The closing latch in a breaker's spring mechanism swings 13.5° and needs a fixed stop at both ends of that swing. From the outer face of the left mechanism plate, which is 10 mm thick and has a 12 mm hole, the 10 mm thick latch lies between 75 and 85 mm deep, and its curved slot, 8.2 mm wide at 28 mm from the latch's pivot, passes in line with the hole. At each closing the latch, about 0.3 kg, is thrown against the stop and springs back; the stop goes in from outside once the mechanism is closed up, and 800 a year are needed.

One pin whose tip stands in the slot stops the latch both ways. It is turned from C45, against the tailstock because it is 89 mm long and slim.

- **Tip:** 8 mm in the 8.2 mm slot. It starts 1 mm before the latch and ends 1 mm behind it.
- **Stem:** 11.5 mm, which passes freely through the 12 mm hole.
- **Grip:** a knurl of 12.08 mm over the first 9.5 mm presses into the plate last, and a 15 mm head ends the stroke of the press.

The stem is a cantilever of 70 mm from plate to latch. A blow of 700 N would bring it to about 330 MPa, near yield for plain C45. The real blow has to be tested.

CAD program (CadQuery, mm):

```python
"""Latch stop. Pressed through the left plate from outside, by a knurl under its head; its tip stands in the closing latch's slot."""

import cadquery as cq

KNURLED = 0.08
PLATE_L = -64
PLATE_T = 10
SPIGOT_L = PLATE_T - 0.5
LATCH_T = 10
CLOSE_X = 6

latch = CLOSE_X - PLATE_L + PLATE_T
shoulder = latch - LATCH_T / 2 - 1
end = latch + LATCH_T / 2 + 1

result = (
    cq.Workplane("XY", origin=(0, 0, -3))
    .circle(15 / 2).extrude(3)
    .faces("<Z").edges().chamfer(0.5)
    .union(cq.Workplane("XY").circle((12 + KNURLED) / 2).extrude(SPIGOT_L))
    .union(cq.Workplane("XY", origin=(0, 0, SPIGOT_L)).circle(11.5 / 2).extrude(shoulder - SPIGOT_L))
    .union(cq.Workplane("XY", origin=(0, 0, shoulder)).circle(8 / 2).extrude(end - shoulder))
    .faces(">Z").edges().chamfer(0.5)
)
```
